People shut a household gas valve with this, using their fingers, at up to 3 N m. Heights are from the pipe's centre line; the stem's axis is the datum sideways.

The stem is 8.94 mm round, with flats 6.4 mm apart from 28.8 mm up to its end at 35.2 mm. Open, the flats face along the pipe. An M4 × 10 screw with a 9 mm flange holds the handle on and must enter the stem by 7.5 mm.

Below is a 15.8 mm neck, up to 25.2 mm. Two lugs stand on it, at right angles to the pipe: 4.2 mm wide at 7 mm out, narrowing by 3° a side, reaching 11.4 mm out, from 19.3 to 24.7 mm high. Use them to stop the turn at 0 and 90°, clockwise to shut.

Stay within 30 mm sideways and 50 mm up. It must show open or shut at a glance, be yellow, and take a 1.5 mm sealing wire. 200,000 a year.

A single lever kept within 30 mm would need about 120 N from one finger. Two wings spanning 52 mm bring that to 67 N each, and point along the pipe when open and across it when shut. They are 4 mm thick at the foot and thin by 1.5° a side for draft.

Hub, wings, stops and wire ear come out of one die in A380 aluminium, with no machining. The die parts at the wings' underside. Powder coat gives the yellow; the socket is masked so that its fit stays.

The socket is 6.5 mm between flats at its floor, with only 1° of draft, so that it drives the stem without much play. Above it 2.5 mm of metal puts the screw 7.5 mm into the stem.

Two skirts, each a quarter ring less half a lug at either end, hang to 22.1 mm. They overlap the lugs by about 2.5 mm in height and give 90° of travel.

The ear's hole is 2.5 mm. The metal beside it is the place to test at 3 N m.

The part in FreeCAD (millimetres):

```python
"""Handle."""

from math import hypot, radians, sqrt, tan

import FreeCAD as App
import Part
from FreeCAD import Vector

LUG_W = 4.2
LUG_ROOT = 7
FORGE_DRAFT = 3
STEM_TOP = 35.2
HANDLE_Z, SKIRT_H, SKIRT_R = 26.2, 4.1, 0.3
HUB_D, HUB_SHOULDER_Z, HUB_R = 21.8, 33.2, 1.5
DOME_D, DOME_Z, DOME_R, CROWN_D, HUB_TOP = 18.4, 34, 8, 9.6, 37.7
SPAN, WING_TOP, WING_KNEE_X, WING_SLOPE, WING_TIP_DRAFT = 52, 42, 15.9, 45, 2
WING_R, WING_EDGE_R, WING_BLEND = 2, 0.9, 1.2
WING_T = 4
EAR_X, EAR_D, EAR_T, EAR_EDGE_R, EAR_BLEND = -13.3, 9, 2.1, 0.5, 1
EAR_Y, EAR_HOLE_Y, EAR_HOLE = -3.5, -4.4, 2.5  # for a sealing wire
CAST_DRAFT, CORE_DRAFT = 1.5, 3
HOLLOW_D = 17.2
HOLLOW_TOP, HOLLOW_R, BOSS_D = 32.6, 0.8, 12.6
SOCKET_D, SOCKET_AF, SOCKET_L, SOCKET_DRAFT = 9.1, 6.5, 6, 1  # cast to size, taken at its floor
SOCKET_CHAMFER, SCREW_HOLE = 0.4, 4.5

ORIGIN = Vector(0, 0, 0)
AXIS = Vector(0, 0, 1)


def lean(length, angle):
    """How far a face that slants by angle moves over length."""
    return length * tan(radians(angle))


def polygon(points):
    """A flat face with the given corners."""
    return Part.Face(Part.makePolygon(points + points[:1]))


def wing():
    """The right wing, thinning toward its top, with a rounded rim."""
    high = WING_TOP - HANDLE_Z
    root_x = BOSS_D / 2
    outline = [(root_x, HANDLE_Z), (SPAN / 2, HANDLE_Z), (SPAN / 2 - lean(high, WING_TIP_DRAFT), WING_TOP),
               (WING_KNEE_X, WING_TOP), (root_x, WING_TOP - lean(WING_KNEE_X - root_x, WING_SLOPE))]
    plate = polygon([Vector(x, -WING_T, z) for x, z in outline]).extrude(Vector(0, 2 * WING_T, 0))
    corners = [e for e in plate.Edges
               if abs(e.CenterOfMass.y) < 0.1 and e.CenterOfMass.z > WING_TOP - 0.1]
    plate = plate.makeFillet(WING_R, corners)

    top_half = WING_T / 2 - lean(high + 1, CAST_DRAFT)
    section = polygon([
        Vector(0, -WING_T / 2, HANDLE_Z), Vector(0, WING_T / 2, HANDLE_Z),
        Vector(0, top_half, WING_TOP + 1), Vector(0, -top_half, WING_TOP + 1),
    ]).extrude(Vector(SPAN, 0, 0))
    plate = plate.common(section)

    def on_rim(edge):
        c = edge.CenterOfMass
        return abs(c.y) > 1 and c.z > HANDLE_Z + 1 and c.x > root_x + 1

    return plate.makeFillet(WING_EDGE_R, [e for e in plate.Edges if on_rim(e)])


def ear():
    """The ledge for a sealing wire, between the hub and the left wing."""
    ledge = Part.makeCone(EAR_D / 2, EAR_D / 2 - lean(EAR_T, CORE_DRAFT), EAR_T, Vector(EAR_X, EAR_Y, HANDLE_Z))
    rim = [e for e in ledge.Edges if e.CenterOfMass.z > HANDLE_Z + EAR_T - 0.1]
    return ledge.makeFillet(EAR_EDGE_R, rim)


def handle_outside():
    """Hub, wings and ear, solid, above the parting."""
    crown = Vector(0, CROWN_D / 2, HUB_TOP)
    dome = Vector(0, DOME_D / 2, DOME_Z)
    chord = dome - crown
    rise = DOME_R - sqrt(DOME_R ** 2 - (chord.Length / 2) ** 2)
    outward = Vector(0, -chord.z, chord.y).normalize()
    arc = Part.Arc(crown, (crown + dome) * 0.5 + outward * rise, dome).toShape()
    lines = Part.makePolygon([
        dome,
        Vector(0, HUB_D / 2 - lean(HUB_SHOULDER_Z - HANDLE_Z, CAST_DRAFT), HUB_SHOULDER_Z),
        Vector(0, HUB_D / 2, HANDLE_Z),
        Vector(0, 0, HANDLE_Z),
        Vector(0, 0, HUB_TOP),
        crown,
    ])
    profile = Part.Face(Part.Wire([arc] + lines.Edges))

    # round the corners of the profile on a thin slab, then revolve the slab's face
    slab = profile.extrude(Vector(1, 0, 0))
    corners = [e for e in slab.Edges
               if 0.1 < e.CenterOfMass.x < 0.9 and e.CenterOfMass.y > 1 and e.CenterOfMass.z > HANDLE_Z + 1]
    slab = slab.makeFillet(HUB_R, corners)
    outline = min(slab.Faces, key=lambda f: f.CenterOfMass.x)
    hub = outline.revolve(ORIGIN, AXIS, 360)

    def at_wing_root(edge):
        c = edge.CenterOfMass
        return CROWN_D / 2 < abs(c.x) < HUB_D / 2 and abs(c.y) < WING_T / 2 and c.z > HANDLE_Z + 1

    def at_ear_root(edge):
        c = edge.CenterOfMass
        return HANDLE_Z + 0.1 < c.z < HANDLE_Z + EAR_T + 0.1 and (c.x > EAR_X + 1 or c.y > EAR_Y)

    right = wing()
    handle = hub.multiFuse([right, right.rotated(ORIGIN, AXIS, 180)]).removeSplitter()
    handle = handle.makeFillet(WING_BLEND, [e for e in handle.Edges if at_wing_root(e)])
    handle = handle.fuse(ear()).removeSplitter()
    return handle.makeFillet(EAR_BLEND, [e for e in handle.Edges if at_ear_root(e)])


def handle_hollow():
    """What the core forms: room for the neck, socket for the stem, holes for the screw and the sealing wire."""
    boss_z = STEM_TOP - SOCKET_L
    hollow = polygon([
        Vector(0, 0, HANDLE_Z),
        Vector(HOLLOW_D / 2, 0, HANDLE_Z),
        Vector(HOLLOW_D / 2 - lean(HOLLOW_TOP - HANDLE_Z, CORE_DRAFT), 0, HOLLOW_TOP),
        Vector(BOSS_D / 2 + lean(HOLLOW_TOP - boss_z, CORE_DRAFT), 0, HOLLOW_TOP),
        Vector(BOSS_D / 2, 0, boss_z),
        Vector(0, 0, boss_z),
    ]).revolve(ORIGIN, AXIS, 360)
    hollow = hollow.makeFillet(HOLLOW_R, [e for e in hollow.Edges if e.CenterOfMass.z > HOLLOW_TOP - 0.1])

    flare = lean(SOCKET_L, SOCKET_DRAFT)
    half = SOCKET_AF / 2
    flats = polygon([
        Vector(-half - flare, -HUB_D / 2, boss_z), Vector(half + flare, -HUB_D / 2, boss_z),
        Vector(half, -HUB_D / 2, STEM_TOP), Vector(-half, -HUB_D / 2, STEM_TOP),
    ]).extrude(Vector(0, HUB_D, 0))
    socket = Part.makeCone(SOCKET_D / 2 + flare, SOCKET_D / 2, SOCKET_L, Vector(0, 0, boss_z)).common(flats)
    reach = SOCKET_D / 2 + 1

    def at_socket_mouth(edge):
        box = edge.BoundBox
        return box.ZMin > boss_z - 0.1 and box.ZMax < boss_z + 0.1 and box.DiagonalLength < 2 * reach

    hollow = hollow.fuse(socket).removeSplitter()
    hollow = hollow.makeChamfer(SOCKET_CHAMFER, [e for e in hollow.Edges if at_socket_mouth(e)])

    holes = []
    for foot, hole, length in ((Vector(0, 0, STEM_TOP), SCREW_HOLE, HUB_TOP - STEM_TOP),
                               (Vector(EAR_X, EAR_HOLE_Y, HANDLE_Z), EAR_HOLE, EAR_T)):
        holes.append(Part.makeCone(hole / 2 + lean(length, CORE_DRAFT), hole / 2, length, foot))
    return hollow.multiFuse(holes).removeSplitter()


def skirts():
    """Two opposite quarters of the hub's wall, less half a lug at each end: their ends lie flat on the lugs as stops."""
    foot = HANDLE_Z - SKIRT_H
    wall = polygon([
        Vector(HOLLOW_D / 2, 0, HANDLE_Z),
        Vector(HOLLOW_D / 2 + lean(SKIRT_H, CORE_DRAFT), 0, foot),
        Vector(HUB_D / 2 - lean(SKIRT_H, CAST_DRAFT), 0, foot),
        Vector(HUB_D / 2, 0, HANDLE_Z),
    ]).revolve(ORIGIN, AXIS, 90)

    inner, outer = (LUG_W / 2 - lean(y - LUG_ROOT, FORGE_DRAFT) for y in (LUG_W / 2, HUB_D))
    slope = (outer - inner) / (HUB_D - inner)
    shift = lean(SKIRT_H, CAST_DRAFT) * hypot(1, slope)  # the ends draw in toward the foot

    def quarter_at(z, near, far):
        return Part.makePolygon([Vector(near, near, z), Vector(HUB_D, far, z), Vector(HUB_D, HUB_D, z),
                                 Vector(far, HUB_D, z), Vector(near, near, z)])

    quarter = Part.makeLoft([
        quarter_at(foot, inner + shift / (1 - slope), outer + shift),
        quarter_at(HANDLE_Z, inner, outer),
    ], True, True)
    skirt = wall.common(quarter)
    skirt = skirt.makeFillet(SKIRT_R, [e for e in skirt.Edges if e.BoundBox.ZMax < foot + 0.1])
    return [skirt, skirt.rotated(ORIGIN, AXIS, 180)]


handle = handle_outside().cut(handle_hollow()).multiFuse(skirts()).removeSplitter()

result = handle
Part.show(result)
```
